A table on which a folding carton is squared and closed. Datum: the carton's lower front corner at its bottom crease; x along the carton, y rearward, top face z 0.

- Five legs below, pilots 13 × 5: (−235,115) (−235,255) (45,255) (405,255) (405,25).
- Two columns above, M10: (30,220) (130,220). A jam at 0.8 MPa of air lifts them with 393 N and presses the carton down near y 0.
- Cups of 18 mm rise at y 11, x 37, 69 and 101. A 14 mm cup slides at y 32 from x 52 to 202.
- A plate swings up to y 0 in front.
- Tuck tools need x −160 to 0 open, to y 100. A guide tongue screws to the edge at x 0, M3, y 24/46, z −6.
- Cylinders, M4: x −244/−200 and −234/−190, y 23/47; x 205/229, y 150/260. M5: x 253/363, y 81/109.
- Lugs below, M5: x 20 and 228, y 11/31; x 3, y 204/222.
- Stop, M6: (35,115) (110,115).
- Sensors, M12×1: (35.5,33) (175,12).
- Smallest carton 60 × 40.
- 60 yearly.

So many units share this datum that one flat plate is the surest carrier. I cut it from 10 mm aluminium tooling plate, 725 × 277, and finish threads and pilot holes in a jig.

The front edge lies at y 3, clear of the swinging plate. The left window runs from x −165 to 0 and back to y 110. Its corner at the crease stays square; the others are rounded by 8.

The rising cups get 20 mm notches that end at y 21. The sliding cup gets a 16 mm slot that starts at y 24. The 3 mm between them is an unbroken rib, so even the smallest carton has a floor. In normal work it carries only grams; a jam on it is to be tested.

Screws for the lugs are sunk 5.5 deep, so no head catches the card.

In a jam, 393 N over 220 mm gives 86 N m. If only 200 mm of the width works, the stress is 26 MPa.

CAD program (CadQuery, mm):

```python
"""Bed. An unbroken rib between the notches of the lower cups and the take-out slot carries even the smallest carton."""

import cadquery as cq

CARTON_L = 70
BED_T = 10
GUIDED = {  # compact guided cylinders (MGPM pattern), by bore
    16: dict(w=64, t=33, body=33, gap=5, plate=(62, 25, 8), rod=10, rods=46, front=(54, 16), side=24, bolt=4, rear=(38, 22), port="M5"),
    20: dict(w=83, t=36, body=37, gap=6, plate=(81, 30, 10), rod=12, rods=54, front=(70, 18), side=28, bolt=5, rear=(44, 24), port="G1/8"),
}
SLIDES = {  # bore, stroke
    "inserter": (16, 75), "take-out": (20, 150), "ejector": (16, 200), "tuck guide": (16, 75),
}
LINK_STROKE = 50
LINK_SHUT = 190
EYE_W = 12
TAIL_W = 16
LOWER_CUP_D = 18
TAKE_CUP_D = 14
LEVER_T = 12
BED = (-295, 430, 3, 280)
BED_WINDOW = (-165, 110)
LEGS = [(-235, 115), (-235, 255), (45, 255), (405, 255), (405, 25)]
PILOT_D = 13
HINGE = 10  # each folding axis lies this far outside both faces of its crease
LEVER_TIP = LINK_STROKE / 2
LUG_HOLES = (21, 41)
ANCHOR_HOLES = (-1, 17)
SQUARING_LUGS = (20, 228)
SQUARING_LEVER = SQUARING_LUGS[0] - LEVER_T - 3
LOWER_CUPS, LOWER_V, LOWER_SPARE = (37, 101), 11, (69,)
TAKE_CUP, TAKE_FACE, TAKE_V = (202, 32), 220, 95
INSERTER_L = 95
TONGUE_HOLES = [CARTON_L / 2 + a * 11 for a in (-1, 1)]
TUCK_GUIDE_L = 85
WALL_BOLTS = [(35, 115), (110, 115)]
EJECT_U, EJECT_FACE, PAD = 217, 105, (120, 30, 15)
BED_EYES = [(35.5, 33), (175, 12)]  # under the smallest carton too
COLUMN_U = 80
COLUMN_V = 220
COLUMN_PITCH = 100
PITCH = {3: 0.5, 4: 0.7, 5: 0.8, 6: 1, 8: 1.25, 10: 1.5, 12: 1.75, 16: 2}
CLEAR = {3: 3.4, 4: 4.5, 5: 5.5, 6: 6.6, 8: 9, 10: 11}
SINK_M5 = (10, 5.5)
LEAD_IN = 0.5
X, Y, Z = cq.Vector(1, 0, 0), cq.Vector(0, 1, 0), cq.Vector(0, 0, 1)


def seat(point, way=Z, across=X):
    """A place at point, with its z along way and its x along across."""
    return cq.Plane(origin=point, xDir=across, normal=way)


def tap(point, d, depth):
    """Blind threads, drilled three pitches deeper."""
    core = round(d - PITCH[d] + 0.01, 1)
    end = depth + 3 * PITCH[d]
    return (
        cq.Workplane("XY", origin=point)
        .polyline([(0, 0), (0, d / 2), (depth, d / 2), (depth, core / 2), (end, core / 2), (end + 0.3 * core, 0)])
        .close()
        .revolve(360, (0, 0), (1, 0))
    )


def guided_length(axis):
    bore, stroke = SLIDES[axis]
    return GUIDED[bore]["body"] + stroke


def guided_face(axis):
    """From the cylinder's rear end to the face of its tool plate, drawn in."""
    size = GUIDED[SLIDES[axis][0]]
    return guided_length(axis) + size["gap"] + size["plate"][2]


def guided_holes(axis):
    """Mounting holes on the side that lies on a bracket."""
    bore, stroke = SLIDES[axis]
    size, first = GUIDED[bore], guided_length(axis) - 17
    return [(a * size["side"] / 2, -size["t"] / 2, z) for a in (-1, 1) for z in (first, first - (44 if stroke <= 100 else 110))]


def plan(place, points):
    """The points of a place, seen from above."""
    return [(p.x, p.y) for p in (place.toWorldCoords(q) for q in points)]


MOUNTS = {  # each guided cylinder's rear end and stroke, from the datum
    "inserter": seat((-SLIDES["inserter"][1] - INSERTER_L - guided_face("inserter"), CARTON_L / 2, GUIDED[16]["t"] / 2), X, Y),
    "take-out": seat((TAKE_FACE + guided_face("take-out"), TAKE_V, -BED_T - GUIDED[20]["t"] / 2), -X, Y),
    "ejector": seat((EJECT_U, EJECT_FACE + PAD[2] + guided_face("ejector"), GUIDED[16]["t"] / 2), -Y, X),
    "tuck guide": seat((-SLIDES["tuck guide"][1] - TUCK_GUIDE_L - guided_face("tuck guide"), CARTON_L / 2, -BED_T - GUIDED[16]["t"] / 2), X, -Y),
}
SQUARING_LINK = seat((SQUARING_LEVER, -HINGE, -HINGE), -X, Y)
ANCHOR_X, ANCHOR_Z = LEVER_TIP + LINK_SHUT, (TAIL_W - EYE_W) / 2
SQUARING_LUG_Z = [SQUARING_LEVER - u for u in SQUARING_LUGS]
COLUMNS = [(COLUMN_U + a * COLUMN_PITCH / 2, COLUMN_V) for a in (-1, 1)]


def link_holes(link, lugs):
    """Screws of a linkage's two lugs and its anchor, on the working face of the plate."""
    return plan(link, [(x, -HINGE, z) for z in lugs for x in LUG_HOLES] + [(ANCHOR_X + x, -HINGE, ANCHOR_Z) for x in ANCHOR_HOLES])


(cup_u, cup_v), stroke = TAKE_CUP, SLIDES["take-out"][1]
x0, x1, y0, y1 = BED
window_x, window_y = BED_WINDOW

bed = (
    cq.Workplane("XY")
    .polyline([(x0, y0), (window_x, y0), (window_x, window_y), (0, window_y), (0, y0), (x1, y0), (x1, y1), (x0, y1)])
    .close()
    .extrude(-BED_T)
    .edges("|Z")
    .filter(lambda e: abs(e.Center().x) > 1e-6 or e.Center().y > 10)
    .fillet(8)
)
bed = (
    bed.pushPoints([(u, 0) for u in LOWER_CUPS + LOWER_SPARE])
    .slot2D(2 * LOWER_V + LOWER_CUP_D + 2, LOWER_CUP_D + 2, 90)
    .cutBlind(-BED_T)
    .pushPoints([(cup_u - stroke / 2, cup_v)])
    .slot2D(stroke + TAKE_CUP_D + 2, TAKE_CUP_D + 2)
    .cutBlind(-BED_T)
)
bed = (
    bed.pushPoints(LEGS)
    .hole(PILOT_D)
    .faces("<Z")
    .edges("%CIRCLE")
    .filter(lambda e: abs(e.radius() - PILOT_D / 2) < 1e-6)
    .chamfer(LEAD_IN)
)
bed = bed.pushPoints(COLUMNS).hole(CLEAR[10])
bed = bed.pushPoints(link_holes(SQUARING_LINK, SQUARING_LUG_Z)).cboreHole(CLEAR[5], *SINK_M5)
for axis in ("inserter", "tuck guide", "take-out", "ejector"):
    bed = bed.pushPoints(plan(MOUNTS[axis], guided_holes(axis))).hole(GUIDED[SLIDES[axis][0]]["bolt"])
bed = bed.pushPoints(WALL_BOLTS).hole(6)
bed = bed.pushPoints(BED_EYES).hole(12)  # M12x1
for v in TONGUE_HOLES:
    bed = bed.cut(tap((0, v, -BED_T / 2 - 1), 3, 6))

result = bed
```
